Three parts carriers ride side by side on a raised tray at the front of a mobile robot. Please design the block that locates them. One per robot, 60 a year.

Measure from the middle of the group: x forward, y sideways, z up from the tray plate.

- The tray plate runs from x -187 to 172 and y ±295. It is open from x -132 to 52 within y ±140, and its front edge is notched back to x 102 within y ±125. It has M6 threads at x ±87.5, y ±170.
- Carriers measure 226 along x and 114 along y, with 2 mm corner radii and flat bases. Each weighs up to 5 kg.
- A gripper lowers them from above and may be 3 mm off in any direction. Its open fingers reach 79 either side of a carrier's middle in y, and come down to 70 above the carrier's base.

The carriers must not slide when the robot brakes at 2 m/s². They must not be scratched. Dry indoor air.

Each carrier gets a pocket of 228 x 116, 12 deep, which leaves 1 mm a side to the flat walls. Round the mouth runs a lead-in 4 mm wide at 30° from upright. A carrier that comes down up to 4.5 mm off in any direction still drops in, and the gripper is 3 off at worst. Braking pushes a full carrier with only 10 N, which the pocket's corners hold easily.

The pockets are 165 apart. An open finger then stays 29 mm from the next carrier. A rim 18 wide stands 30 above the pocket floors, far below the fingers. A channel 96 wide crosses the block at floor level.

I rout it in one piece from a 40 mm slab of phenolic laminate, 315 x 536, which is softer than a metal tray and lies flat under vacuum. Pocket corners of 4.2 suit an 8 mm cutter and clear the corners of a centred carrier by 0.5 mm. They stop it before the flat walls do, so it can shift about 0.6 mm along x or y. Four countersunk M6 screws sit flush in the 10 mm floor, so the carriers stand flat. Over the tray plate's opening the floor spans 185 mm, and sags less than 0.1 mm under a full carrier.

The model, in FreeCAD:

```python
"""Tray nest, drawn in the robot's frame: the middle of the group is at x 347.5, y 0, and the top of the tray plate at z 870."""

import math

import FreeCAD as App
import Part
from FreeCAD import Vector

CLEAR = {3: 3.4, 4: 4.5, 5: 5.5, 6: 6.6, 8: 9, 10: 11}
SUNK_HEAD = 2.24  # ISO 10642: head diameter over thread diameter
CARRIER = (226, 114, 122)
NEST_PLAY, FLARE, FLARE_ANGLE = 1, 4, 30  # round a carrier; width of the lead-in, and its angle from upright
FLARE_DEEP = FLARE / math.tan(math.radians(FLARE_ANGLE))
TRAY_Z = 850
TRAY_T = 20
BIN_X, BIN_W, BIN_H, BIN_WALL, BIN_FLOOR, BIN_GAP = (190, 505), 536, 40, 18, 10, 96
POCKET_Y, POCKET_DEEP, POCKET_CORNER = (-165, 0, 165), 12, 4.2  # for three carriers


def outline(x, y, z, r):
    """A level rectangle between two values on x and y, with corners of the radius r."""
    centres = [(x[1] - r, y[1] - r), (x[0] + r, y[1] - r), (x[0] + r, y[0] + r), (x[1] - r, y[0] + r)]
    arcs = [
        Part.makeCircle(r, Vector(cx, cy, z), Vector(0, 0, 1), 90 * i, 90 * (i + 1))
        for i, (cx, cy) in enumerate(centres)
    ]
    edges = []
    for arc, following in zip(arcs, arcs[1:] + arcs[:1]):
        edges += [arc, Part.makeLine(arc.Vertexes[-1].Point, following.Vertexes[0].Point)]
    return Part.Wire(edges)


def block(x, y, z, r=0):
    """A box between two values on each axis; r rounds its upright edges."""
    if r:
        return Part.Face(outline(x, y, z[0], r)).extrude(Vector(0, 0, z[1] - z[0]))
    return Part.makeBox(x[1] - x[0], y[1] - y[0], z[1] - z[0], Vector(x[0], y[0], z[0]))


def both(size, middle=0):
    return middle - size / 2, middle + size / 2


def sunk(places, m, depth):
    """Countersunk holes whose screw heads lie flush with the places."""
    head = SUNK_HEAD * m
    head_deep = (head - CLEAR[m]) / 2
    holes = []
    for p in places:
        shank = Part.makeCylinder(CLEAR[m] / 2, depth, p - Vector(0, 0, depth))
        cone = Part.makeCone(CLEAR[m] / 2, head / 2, head_deep, p - Vector(0, 0, head_deep))
        holes += [shank, cone]
    return holes


def grid(xs, ys, z):
    return [Vector(x, y, z) for x in xs for y in ys]


def pair(v):
    return -v, v


def flare(x, y, top, r):
    """The lead-in round the mouth of a pocket whose corners have the radius r."""
    mouth = outline((x[0] - FLARE, x[1] + FLARE), (y[0] - FLARE, y[1] + FLARE), top, r + FLARE)
    return Part.makeLoft([outline(x, y, top - FLARE_DEEP, r), mouth], True, True)


TRAY_TOP = TRAY_Z + TRAY_T


def nest_screws(z):
    return grid((BIN_X[0] + 70, BIN_X[1] - 70), pair(170), z)


def tray_pockets():
    return [(both(CARRIER[0] + 2 * NEST_PLAY, sum(BIN_X) / 2), both(CARRIER[1] + 2 * NEST_PLAY, y)) for y in POCKET_Y]


floor, top = TRAY_TOP + BIN_FLOOR, TRAY_TOP + BIN_H
nest = block(BIN_X, both(BIN_W), (TRAY_TOP, top), r=3)
nest = nest.cut(block((BIN_X[0] + BIN_WALL, BIN_X[1] - BIN_WALL), both(BIN_W - 2 * BIN_WALL), (floor + POCKET_DEEP, top), r=10))
for x, y in tray_pockets():
    nest = nest.cut(block(x, y, (floor, top), r=POCKET_CORNER))
    nest = nest.cut(flare(x, y, floor + POCKET_DEEP, POCKET_CORNER))
nest = nest.cut(block(both(BIN_GAP, sum(BIN_X) / 2), both(BIN_W), (floor, top)))
for hole in sunk(nest_screws(floor), 6, BIN_FLOOR):
    nest = nest.cut(hole)

result = nest.removeSplitter()
Part.show(result)
```
